Closes a servo motor's encoder to IP65, up to 91 °C; 120,000 a year. Datum: shaft axis and the gasket's rear face, z rearward, mm.

- Inside: shield, 33.8 diameter, to z = 19.4, with its lead above; a foam pad at x = -7.5, 7 x 14, needs a stop at z = 22.8.
- Four M2.5 screws at (-17.1, 10), (10.8, -17.1), (-17.1, -10.8), (17.1, 10.8), in steel limiters of 3.5 diameter; washers seat at z = 21.8.
- Bracket screw heads, 5.6 diameter, to z = 2 at (-16.7, 16.7) and (16.7, -16.7); they must be blocked while the cover is on.
- Socket on top, centre z = 13.5, underside y = 20.2: plate 21 square, neck 10 square, gasket 14.8 square squeezed to 1, M2 inserts 3 x 3 at ±8.2.
- Keep 5 mm key ways at (16.26, 16.26) and (-16.26, -16.26).
- Room: z to 28, 43 square.

A socket, screws and a sealed rim all meet in one cup, which suits injection moulding. Glass-filled PBT is stiff and stands the heat. The mould opens along the shaft, and one slide forms the socket's seat, window and insert holes.

The cup is 25.2 mm long with a 2 mm back. Its bore is 34.6 mm at the rim and narrows by 0.6° of draft, still clearing the shield by 0.2 mm. A land 0.4 mm high meets the pad at z = 22.8. Under the socket a bay 11.6 mm wide gives the lead room.

The limiters are moulded in, so screw force bypasses the plastic.

The two corners at the bracket screws are notched, but an ear 2.9 mm thick crosses each notch behind the screw head and blocks it. The notch walls before the ears lean 4°, because the mould's halves shut along them.

The socket's plate rests on the cover round a step 1 mm deep, which sets its gasket's squeeze.

The model, in CadQuery:

```python
"""Encoder cover, built from z = 0 at the gasket's rear face.

Names that end in _Z are distances behind the motor's mounting face; COVER_Z is that of z = 0.
"""

import math
import cadquery as cq

FRAME = 40
CORNER_R = 2
HALF = FRAME / 2
LENGTH = 82.4
CORE_DRAFT = 3
MOULD_DRAFT = 0.6
BODY_END_Z = 49.4
RECESS = 12.4
RECESS_R = 3.8
EDGE_R = 0.5
BRACKET_T = 7
BRACKET_END_Z = BODY_END_Z + BRACKET_T
REAR_HALF, REAR_TOP, REAR_RECESS, REAR_CORNER_R = 19.7, 20.7, 13.7, 1
DRUM_R, SCREW_BOSS_R = 20, 2.9
SCREW_OUT, SCREW_HIGH, SCREW_LOW = 17.1, 10, 10.8
COVER_SCREWS = [(-SCREW_OUT, SCREW_HIGH), (SCREW_LOW, -SCREW_OUT), (-SCREW_OUT, -SCREW_LOW), (SCREW_OUT, SCREW_LOW)]
PLATFORM_H = 3
FRAME_Z = BRACKET_END_Z + PLATFORM_H
SHIELD_H = 17.2
GASKET_GAP = 0.8
COVER_Z = BRACKET_END_Z + GASKET_GAP
COVER_L = LENGTH - COVER_Z
COVER_WALL, COVER_BORE = 2, 34.6
LOFT_HALF, LOFT_TOP, LOFT_R = 5.8, 18.3, 1.5  # room under the socket
LIMITER_D = 3.5
PAD, PAD_X, PAD_GAP = (7, 14, 5), -7.5, 3.4  # foam that holds the shield down on the bracket
NOTCH, NOTCH_R = 12.8, 2.6
SHUT_OFF_DRAFT = 4  # of the notches' walls before the ears, along which the mould's core shuts on its cavity
EAR_Z, EAR_T, EAR_BLEND = 61.1, 2.9, 0.6
SCREW_SEAT_Z, SCREW_POCKET_R = 79, 3.3
SOCKET_Z = 70.7
SOCKET_PLATE = 21
SOCKET_NECK = 10
SOCKET_SEAT_Y, SOCKET_PLAY, WINDOW_R = 20.2, 0.2, 2  # the plate lies on the cover itself, all round the gasket
SOCKET_GASKET = 14.8
SOCKET_GASKET_R = 4
SOCKET_GASKET_GAP = 1
SOCKET_SCREW_AT, SOCKET_INSERT, SOCKET_INSERT_FIT, SOCKET_INSERT_HOLE_L = 8.2, (3, 2, 3), 0.08, 3.4  # outside, thread, length
SOCKET_SCREWS = [(sx * SOCKET_SCREW_AT, sy * SOCKET_SCREW_AT) for sx in (-1, 1) for sy in (-1, 1)]


def heading(corners, i):
    """The direction of the side that leaves corner i."""
    (x0, y0, _), (x1, y1, _) = corners[i], corners[(i + 1) % len(corners)]
    length = math.hypot(x1 - x0, y1 - y0)
    return (x1 - x0) / length, (y1 - y0) / length


def outline(corners, z):
    """A wire at z through square corners (x, y, radius)."""
    wire = cq.Workplane("XY", origin=(0, 0, z))
    for i, (x, y, radius) in enumerate(corners):
        (ax, ay), (bx, by) = heading(corners, i - 1), heading(corners, i)
        start = (x - ax * radius, y - ay * radius)
        wire = wire.lineTo(*start) if i else wire.moveTo(*start)
        if radius:
            m = radius * (1 - math.sqrt(0.5))
            wire = wire.threePointArc((x + (bx - ax) * m, y + (by - ay) * m), (x + bx * radius, y + by * radius))
    return wire.close().val()


def drafted(corners, height, angle, z=0):
    """The outline drawn up or down from z, its walls leaning in by angle."""
    area = sum(x0 * y1 - x1 * y0 for (x0, y0, _), (x1, y1, _) in zip(corners, corners[1:] + corners[:1]))
    if area < 0:
        corners = corners[::-1]
    inset, end = abs(height) * math.tan(math.radians(angle)), []
    for i, (x, y, radius) in enumerate(corners):
        (ax, ay), (bx, by) = heading(corners, i - 1), heading(corners, i)
        turn = ax * by - ay * bx  # 1 at an outer corner, -1 at an inner one
        end.append((x - inset * (ay + by), y + inset * (ax + bx), radius - turn * inset if radius else 0))
    return cq.Workplane(obj=cq.Solid.makeLoft([outline(corners, z), outline(end, z + height)], True))


def drafted_round(x, y, radius, height, angle):
    """A circle drawn up from z = 0, its wall leaning in by angle."""
    end = radius - height * math.tan(math.radians(angle))
    return cq.Workplane(obj=cq.Solid.makeCone(radius, end, height, cq.Vector(x, y, 0), cq.Vector(0, 0, 1)))


def rectangle(x0, y0, x1, y1, radius):
    return [(x0, y0, radius), (x1, y0, radius), (x1, y1, radius), (x0, y1, radius)]


def rear_corners():
    """The section in which bracket, gasket and cover meet."""
    h, r = REAR_HALF, REAR_CORNER_R
    return [(h, -h, r), (h, REAR_RECESS, 0.9), (RECESS, REAR_RECESS, RECESS_R), (RECESS, REAR_TOP, r),
            (-h, REAR_TOP, r), (-h, -REAR_RECESS, 0.9), (-RECESS, -REAR_RECESS, RECESS_R), (-RECESS, -h, r)]


def rear_prism(height, draft):
    """That section with its drum and two screw bosses, drawn up from z = 0."""
    prism = drafted(rear_corners(), height, draft).union(drafted_round(0, 0, DRUM_R, height, draft))
    for x, y in COVER_SCREWS[:2]:
        prism = prism.union(drafted_round(x, y, SCREW_BOSS_R, height, draft))
    return prism


def notches():
    """The cover's two corners that are cut away round the bracket screws, each beside a screw boss."""
    def corners(screw):
        side, far, boss = HALF + 0.3, HALF + 5, screw + SCREW_BOSS_R - 0.1
        return [(-NOTCH, far, 0), (-far, far, 0), (-far, screw - 1, 0), (-side, screw - 1, 0), (-side, boss, SCREW_BOSS_R + 0.3), (-NOTCH, boss, NOTCH_R)]

    return [corners(SCREW_HIGH), [(y, x, r) for x, y, r in corners(SCREW_LOW)]]


def screw_pockets(grow=0):
    """The steps in the cover's back in which the screw heads lie."""
    r, far, pockets = SCREW_POCKET_R + grow, HALF + 5, []
    for x, y in COVER_SCREWS:
        sx, sy = math.copysign(1, x), math.copysign(1, y)
        near_x, near_y = x - sx * r, y - sy * r
        pockets.append([(near_x, near_y, r - 0.1), (sx * far, near_y, 0), (sx * far, sy * far, 0), (near_x, sy * far, 0)])
    return pockets


def cover_rooms():
    """What the core forms: the inside, and the notches before the ears."""
    ceiling, seat = COVER_L - COVER_WALL, SCREW_SEAT_Z - COVER_Z
    rooms = drafted_round(0, 0, COVER_BORE / 2, ceiling, MOULD_DRAFT)
    rooms = rooms.union(drafted(rectangle(-LOFT_HALF, 0, LOFT_HALF, LOFT_TOP, LOFT_R), ceiling, MOULD_DRAFT))
    for pocket in screw_pockets(COVER_WALL - 0.2):
        rooms = rooms.cut(drafted(pocket, seat - COVER_WALL - ceiling, 2 * MOULD_DRAFT, ceiling))
    half_x, half_y = (PAD[0] + 0.6) / 2, (PAD[1] + 0.6) / 2
    pad = rectangle(PAD_X - half_x, -half_y, PAD_X + half_x, half_y, 1)
    rooms = rooms.cut(drafted(pad, FRAME_Z + SHIELD_H + PAD_GAP - COVER_Z - ceiling, 2 * MOULD_DRAFT, ceiling))
    for notch in notches():
        rooms = rooms.union(drafted(notch, EAR_Z - COVER_Z, SHUT_OFF_DRAFT))
    return rooms


def rounded_square(width, radius, grow=0):
    half = (width + grow) / 2
    return rectangle(-half, -half, half, half, radius + grow / 2)


def cover_window():
    """What the slide forms: the seat of the socket's plate, the step for its gasket, the window for its neck, and four blind holes."""
    seat = cq.Plane(origin=(0, SOCKET_SEAT_Y, SOCKET_Z - COVER_Z), xDir=(1, 0, 0), normal=(0, 1, 0))
    plate, step = rounded_square(SOCKET_PLATE, CORNER_R, 2 * SOCKET_PLAY), rounded_square(SOCKET_GASKET, SOCKET_GASKET_R, SOCKET_PLAY)
    neck = rounded_square(SOCKET_NECK, WINDOW_R, SOCKET_PLAY)
    holes = (
        cq.Workplane("XY")
        .pushPoints(SOCKET_SCREWS)
        .circle((SOCKET_INSERT[0] - SOCKET_INSERT_FIT) / 2)
        .extrude(-SOCKET_INSERT_HOLE_L)
    )
    window = (
        drafted(plate, COVER_WALL, -CORE_DRAFT)
        .union(drafted(step, -SOCKET_GASKET_GAP, 0))
        .union(drafted(neck, -SOCKET_GASKET_GAP - COVER_WALL, 0))
        .union(holes)
    )
    return cq.Workplane(obj=window.val().moved(seat.location))


def behind_ears():
    """The two notches from the ears to the cover's back, blended at the ears' roots."""
    first, second = [
        drafted(notch, COVER_L, -MOULD_DRAFT, EAR_Z + EAR_T - COVER_Z).faces("<Z").edges().fillet(EAR_BLEND)
        for notch in notches()
    ]
    return first.union(second)


def cover_shell():
    """The cover without the room that its limiters take."""
    seat = SCREW_SEAT_Z - COVER_Z
    cover = rear_prism(COVER_L, MOULD_DRAFT).cut(behind_ears())
    for pocket in screw_pockets():
        cover = cover.cut(drafted(pocket, COVER_L - seat, -CORE_DRAFT, seat))
    cover = cover.faces(">Z").edges().fillet(EDGE_R)
    return cover.cut(cover_rooms()).cut(cover_window())


def make_encoder_cover():
    limiters = (
        cq.Workplane("XY")
        .pushPoints(COVER_SCREWS)
        .circle(LIMITER_D / 2)
        .extrude(SCREW_SEAT_Z - COVER_Z)
    )
    return cover_shell().cut(limiters)


result = make_encoder_cover()
```
